A hand-turned lead screw moves a slide, and this part carries the screw's bearing at the slide's rear end. Datum is the screw axis at the slide's end face, y up. The end face spans y 6 to 14 and is 20 mm wide at the top, with M3 threads at x ±6, y 10. The plastic bush needs an 8 mm seat; its 12 mm flange bears on the inner face. A 16 mm thrust washer bears on the outer face, 10 mm further back. Behind it a 35 mm knob turns only 0.55 mm off that face, and its rim ticks need a fixed mark that can be read from above. A spring washer squeezes the bearing with 30 N, and the axis pushes or pulls up to 10 N. Make 300 a year.

The bearing faces fix the thickness at 10 mm. The outline is 22 mm square, level with the slide's top and reaching 8 mm below the axis, so the whole thrust washer is backed by metal. The lower corners are rounded to 6 mm. It is milled from aluminium bar and anodised.

The knob sweeps over the fixing screws, so their heads are sunk 3.5 mm and lie 0.5 mm below the face. Their counterbores start 8.7 mm from the axis, just outside the washer's 8 mm radius.

The screws sit above the axis, so a pull levers the plate about the slide's top edge: 10 N x 14 / 4 = 35 N over two M3 screws, which is small. A line engraved across the top edge, from front to back, is the mark for the knob.

The model, in CadQuery:

```python
"""End plate. The origin is on the screw axis at the slide's end face; y is up and z runs toward the knob."""

import cadquery as cq

CLEAR = {2: 2.4, 2.5: 2.9, 3: 3.4, 4: 4.5, 5: 5.5, 6: 6.6}
COUNTERBORE = {2: 4.2, 2.5: 5, 3: 6, 6: 11}
TICK = 0.15  # depth of a scale line
BEARING_D = 8
CAP_T = 10
AP_Z = 61
SLIDE_T = 8
SLIDE_Z = 67
END_PLATE_W = 22
END_SCREW_X = 6
SLIDE_TOP = SLIDE_Z + SLIDE_T

# the knob's ticks are read against it
AP_INDEX = (
    cq.Workplane("XY", origin=(0, SLIDE_TOP - AP_Z, 0))
    .polyline([(0, -TICK), (2 * TICK, TICK), (-2 * TICK, TICK)])
    .close()
    .extrude(CAP_T)
)

plate = (
    cq.Workplane("XY")
    .center(0, SLIDE_TOP - AP_Z - END_PLATE_W / 2)
    .rect(END_PLATE_W, END_PLATE_W)
    .extrude(CAP_T)
    .edges("|Z and <Y")
    .fillet(6)
    .faces(">Z")
    .workplane(origin=(0, 0, CAP_T))
    .hole(BEARING_D)
    .faces(">Z")
    .workplane(origin=(0, 0, CAP_T))
    .pushPoints([(x, SLIDE_Z + SLIDE_T / 2 - AP_Z) for x in (-END_SCREW_X, END_SCREW_X)])
    .cboreHole(CLEAR[3], COUNTERBORE[3], 3.5)
    .cut(AP_INDEX)
)

result = plate
```
